Three cable sockets and an earth connection must be held on the outside of a robot track, where the cell's cables plug in; 120 pieces are needed a year. The beam behind is painted and takes its earth through this part; it has its underside 80 mm above the floor and two M8 threads 190 mm apart, 125 mm above the floor; the cables leave the sockets backward under the beam, 46 mm above the floor, and from the middle between those threads the M32 socket is 80 mm to one side, the M20 sockets are 20 mm to that side and 30 mm to the other, and the M6 earth screw is 80 mm to the other. Someone may tug a plug outward with 200 N, and the earth path must stay sound in a dusty, dry hall.

A flat plate hung from the beam puts the sockets below its underside, so their cables run straight back with no hole through the beam. It is 240 mm wide and 130 high, with its lower edge 15 mm above the floor.

The tug bends it about the screws, 79 mm above the sockets. Across the two screw holes, 200 × 79/(222 × 3²/6) = 47 MPa, so 3 mm DC01 is enough without a fold.

The holes are 32.5 mm, two of 20.5 mm and one of 6.6 mm for the earth screw. At least 50 mm between centres leaves room for the lock nuts. Two 9 mm holes take the M8 screws, and the corners are rounded to 8 mm.

The blank is laser-cut and tumbled, then zinc-plated rather than painted, so that the earth lug meets a conducting surface. Paint between panel and beam would leave only the two blackened M8 screws to carry the bed's earth, which is not a sound path. So the beam's designer is asked to keep a spot 20 mm across round each thread free of paint. The screws clamp the panel's zinc on bare steel there, and the panel covers both spots, as its holes are 20 mm from the upper edge and 25 mm from the sides.

CAD program (FreeCAD, mm):

```python
"""Socket panel, drawn lying flat: x = 0 is the middle between the M8 screws, y runs up from the lower edge, 15 mm above the floor."""

import FreeCAD as App
import Part
from FreeCAD import Vector

SIDES = (-1, 1)
CLEAR = {5: 5.5, 6: 6.6, 8: 9, 10: 11, 12: 13.5, 16: 18}
# Each lead: socket_x, socket
POWER, ENCODER = (-90, 32), (-150, 20)
EARTH, SIGNAL = (-250, None), (-200, 20)
LEADS = (POWER, ENCODER, EARTH, SIGNAL)
SOCKET_Z = 46
PANEL_X, PANEL_L, PANEL_Z, PANEL_H, PANEL_T, PANEL_HOLE = -170, 240, 15, 130, 3, (95, 125)
# Round the two M8 screws the panel lies on bare spots of the beam, 20 mm across, which carry the bed's earth
PANEL_HOLES = ([(socket_x - PANEL_X, SOCKET_Z - PANEL_Z, socket + 0.5 if socket else CLEAR[6]) for socket_x, socket in LEADS]
               + [(s * PANEL_HOLE[0], PANEL_HOLE[1] - PANEL_Z, CLEAR[8]) for s in SIDES])

part = Part.makeBox(PANEL_L, PANEL_H, PANEL_T, Vector(-PANEL_L / 2, 0, 0))
part = part.makeFillet(8, [e for e in part.Edges if abs(e.Length - PANEL_T) < 0.01])
part = part.cut([Part.makeCylinder(d / 2, PANEL_T + 2, Vector(x, y, -1)) for x, y, d in PANEL_HOLES])

result = part
Part.show(result)
```
